- Clear cover over the front half of a toy robot's head; it keeps hands off a circuit board that should stay visible.
- Datum: the front side screw, one on each flank.
- The flanks of the frame are flat and 53 mm apart, and end 5.25 mm above the datum.
- Each flank has a second M3.5 screw 40 mm to the rear, and a bolt 10 mm to the rear and 19.5 mm down that clamps a trim strip.
- Above, the cover hangs under a central arch, with another 0.5 mm clear skin between them. This cover's top face there is 20.5 mm above the datum and rises 6° to the rear. Screws stand at 0, 10, 20 and 40 mm back.
- A second cover begins 45 mm behind the datum on the flanks. From 2 mm above the datum its edge leans back, to 54 mm at the top.
- Yearly need: 2,000.

A single hoop covers the top and both flanks with no seam along the corners. I cut it from 0.5 mm clear PET on a steel-rule die and bend it warm over a form.

The top corners have a 15 mm radius on the sheet's middle line, 15.25 mm outside. That is all the height between the frame's upper edge and the top face: 20.5 − 5.25 = 15.25 mm. A larger radius would start below that edge and pull the film off the frame. At the cover's front edge, 5 mm ahead of the datum, the top is 0.5 mm lower and the bend does start 0.6 mm below the frame's edge, but the film leans in by only 0.6² / (2 × 14.75) = 0.01 mm there.

The inner faces are 53 mm apart and lie flat on the frame. The flanks reach 24.5 mm below the datum, which takes in the trim bolt with 5 mm to spare, and stop 0.1 mm short of the seam line up to 2 mm above the datum. Higher up their edge runs 0.25 mm past that line, and from 9 mm above the datum it leans back with the second cover.

The arch begins to bend down 43.6 mm behind the datum. A top that ended there would stop 10 mm short of the second cover, and a small finger fits through that on each side of the arch. So the top runs 8 mm further back, to 51.5 mm, which leaves less than 4 mm, and its edge slopes down from there to the flanks. The arch, 10 mm wide, passes through a notch of 12 mm. The notch's corners are rounded to 3 mm: the outer two would be sharp, and the film could tear from the inner two.

The flanks' lower front corners are rounded to 5 mm, like the trim strip's ends. Square ones would stick out 2 mm past the strip, a sharp point on a toy.

Five crown holes and three rows of five on each flank, more than the screws need, follow the 10 mm grid from front to rear; the rows are 9.75 mm apart. Twelve short slots dot the top and its rounded corners.

CAD program (build123d, mm):

```python
"""Front hood.

The origin is the middle of the robot's body: x runs across it, y to the rear, z up.
The datum screws are at x = 26.5 and -26.5, y = -161, z = 6.5.
"""

from math import atan2, cos, degrees, radians, sin, tan
from build123d import *

PITCH = 10
WIDTH = 10
SHEET = 0.76  # 22 gauge
FILM = 0.5
BEND_R = 0.8
HOLE = 4
PLAY = 0.1  # from the flank's rear edge to the seam line
END = WIDTH / 2  # from a strip's last hole to its end
ANGLE_HOLE = 6.5
RAIL_X, RAIL_Z = 20, 16  # rails of the robot's body: line of their round holes; outer face
SIDE_X = RAIL_X + ANGLE_HOLE
LUG_Z = RAIL_Z + 2 * SHEET  # top of the robot's body, where the arch begins
HIP_Y = 70
HEAD_Y = -131
HEAD_ROW_Z, CHEEK_Z, HOOD_BOTTOM = 6.5, -13, -18
ARCH_HOLES, ARCH_SLOT = 15, 4.5
ARCH_RAMP, ARCH_FALL = 25, 6  # degrees up from the body and down to the brow
ARCH_KNEE_Y, ARCH_PEAK_Y, NOSE_Y = -79.5, -112, -185.5
ARCH_PEAK_R, ARCH_BROW_R = 20, 20
HOOD_R = 15
HOOD_SEAM_Y = -116
HOOD_FRONT_Y = -166
CROWN_BACK = 8  # how far the top runs on beside the arch, past the start of the arch's bend
NOTCH_W, NOTCH_R = 12, 3  # for the arch, 10 mm wide
SKIN_SLOT = 1.5
X, Y, Z = Vector(1, 0, 0), Vector(0, 1, 0), Vector(0, 0, 1)


def frame(origin, x_dir=X, z_dir=Z):
    return Location(Plane(origin, x_dir, z_dir))


def polar(length, angle):
    return Vector(length * cos(radians(angle)), length * sin(radians(angle)))


class Fold:
    """The middle line of a bent sheet, through corners (x, z), with the radius of that line at each bend."""

    def __init__(self, corners, radii=None, thickness=SHEET):
        self.thickness, self.spans = thickness, []
        points = [Vector(*c) for c in corners]
        radii = radii or [BEND_R + thickness / 2] * (len(points) - 2)
        headings = [degrees(atan2((b - a).Y, (b - a).X)) for a, b in zip(points, points[1:])]
        here = points[0]
        for corner, radius, before, after in zip(points[1:], radii, headings, headings[1:]):
            turn = (after - before + 180) % 360 - 180
            setback = radius * tan(radians(abs(turn) / 2))
            start = corner - polar(setback, before)
            self.spans += [(here, before, (start - here).length, 0), (start, before, radius * radians(abs(turn)), turn)]
            here = corner + polar(setback, after)
        self.spans.append((here, headings[-1], (points[-1] - here).length, 0))
        self.marks = [sum(span[2] for span in self.spans[:k]) for k in range(len(self.spans) + 1)]
        self.length = self.marks[-1]

    def at(self, s, y=0, lift=0):
        """The place s along the line: x runs along it, z is square to the sheet."""
        k = max([0] + [k for k, mark in enumerate(self.marks[:-1]) if mark <= s])
        start, heading, length, turn = self.spans[k]
        run = s - self.marks[k]
        swept = turn * run / length
        chord = 2 * run * sin(radians(swept) / 2) / radians(swept) if swept else run
        point, way = start + polar(chord, heading + swept / 2), polar(1, heading + swept)
        return frame((point.X, y, point.Y), (way.X, 0, way.Y), (-way.Y, 0, way.X)) * Pos(0, 0, lift)

    def section(self, start=0, end=None, lift=0, thickness=None):
        end, half = end or self.length, (thickness or self.thickness) / 2
        stops = [start, *(m for m in self.marks if start + 1e-6 < m < end - 1e-6), end]
        edges = [Edge.make_line(*(self.at(s, 0, lift + h).position for h in (half, -half))) for s in (start, end)]
        for h in (half, -half):
            for a, b in zip(stops, stops[1:]):
                p, m, q = (self.at(s, 0, lift + h).position for s in (a, (a + b) / 2, b))
                edges.append(Edge.make_line(p, q) if ((p + q) / 2 - m).length < 1e-6 else Edge.make_three_point_arc(p, m, q))
        return Face(Wire(edges))


def punch(places, slot=0, turn=0, sheet=SHEET):
    """Round 4 mm holes, or 4 mm wide slots with that much travel, through the sheet whose middle lies at each place."""
    with BuildSketch(*places) as holes:
        SlotCenterToCenter(slot, HOLE, rotation=turn) if slot else Circle(HOLE / 2)
    extrude(holes.sketch, 0.75 * sheet, both=True, mode=Mode.SUBTRACT)


HALF = SHEET / 2
SIDE_VIEW = frame((0, 0, 0), Y, Z)
PEAK_Z = LUG_Z + HALF + (ARCH_KNEE_Y - ARCH_PEAK_Y) * tan(radians(ARCH_RAMP))
BROW_Z = PEAK_Z - (ARCH_PEAK_Y - NOSE_Y) * tan(radians(ARCH_FALL))
ARCH = Fold([(END - HIP_Y, LUG_Z + HALF), (ARCH_KNEE_Y, LUG_Z + HALF), (ARCH_PEAK_Y, PEAK_Z), (NOSE_Y, BROW_Z), (NOSE_Y, -RAIL_Z)],
            [BEND_R + HALF, ARCH_PEAK_R, ARCH_BROW_R])
ARCH_S = [END + ARCH_SLOT + k * PITCH for k in range(ARCH_HOLES)]  # from the body to the nose


def on_arch(s, x=0, depth=0):
    """A place on the arch's middle line, or so deep inside it; z points into the head."""
    return SIDE_VIEW * ARCH.at(s, -x, depth)


FRONT_HOOD_SPAN = (ARCH.marks[5], ARCH.marks[4])
FRONT_HOOD_SEAT = on_arch(FRONT_HOOD_SPAN[0], 0, HALF + FILM) * Rot(0, 0, 90)
HOOD_X = SIDE_X + FILM / 2
HOOD = Fold([(-HOOD_X, 60), (-HOOD_X, FILM / 2), (HOOD_X, FILM / 2), (HOOD_X, 60)], [HOOD_R] * 2, FILM)


def turned(place, vector):
    return (place * Pos(vector)).position - place.position


def run(start, through, end, either_way=False):
    """Not used for this cover; it lays out flat cables."""
    points = [start.position, *map(Vector, through), end.position]
    bisectors = [((b - a).normalized() + (c - b).normalized()).normalized() for a, b, c in zip(points, points[1:], points[2:])]
    ways = [turned(start, Z), *bisectors, -turned(end, Z)]
    across = [turned(start, X)]
    for way in ways[1:]:
        across.append((across[-1] - way * across[-1].dot(way)).normalized())
    twist = across[-1].get_signed_angle(turned(end, X), ways[-1])
    if either_way:
        twist = (twist + 90) % 180 - 90
    return [(point, v.rotate(Axis((0, 0, 0), way), twist * k / (len(ways) - 1)), way) for k, (point, v, way) in enumerate(zip(points, across, ways))]


seat = FRONT_HOOD_SEAT
span = FRONT_HOOD_SPAN
edge_y = HOOD_FRONT_Y
crown_holes = range(5, 10)
side_rows = range(-3, 2)

outer, inner = span
way = 1 if inner > outer else -1
reach = abs(inner - outer)
at = lambda u, down: tuple((seat * Pos(0, -way * u, down)).position)[1:]
seam_y = HOOD_SEAM_Y + way * PLAY
outline = [at(0, -1), at(reach + CROWN_BACK, -1), at(reach + CROWN_BACK, 1), at(reach, HOOD_R + 1), (seam_y, HEAD_ROW_Z + 2), (seam_y, HOOD_BOTTOM),
           (edge_y, HOOD_BOTTOM), (edge_y, HEAD_ROW_Z - 2), at(0, HOOD_R + 1)]
with BuildPart() as part:
    extrude(seat * HOOD.section(), 6 * PITCH, both=True)
    with BuildSketch(Plane.YZ) as flank:
        Polygon(*outline, align=None)
        fillet(flank.vertices().group_by(Axis.Y)[0].sort_by(Axis.X)[0], END)  # as round as the trim strip's end
    extrude(amount=2 * HOOD_X, both=True, mode=Mode.INTERSECT)
    with BuildSketch(seat * Pos(0, reach + CROWN_BACK, -FILM)):  # the arch bends down through this notch
        RectangleRounded(NOTCH_W, 2 * CROWN_BACK, NOTCH_R)
    extrude(amount=3 * FILM, mode=Mode.SUBTRACT)
    fillet(part.edges().filter_by(Axis((0, 0, 0), turned(seat, Z))).group_by(Axis.Y)[-1], NOTCH_R)  # the notch's outer corners
    punch([seat * Pos(0, outer - ARCH_S[k], FILM / 2) for k in crown_holes])
    punch([seat * HOOD.at(HOOD.length / 2 + k * PITCH, -way * u) for k in (-3, -2, -1, 1, 2, 3) for u in (END + 0.5, reach - END - 0.5)],
          SKIN_SLOT)
    punch([frame((side * HOOD_X, HEAD_Y + k * PITCH, z), Y, X) for side in (1, -1) for k in side_rows for z in (HEAD_ROW_Z, (HEAD_ROW_Z + CHEEK_Z) / 2, CHEEK_Z)])

result = part.part
```
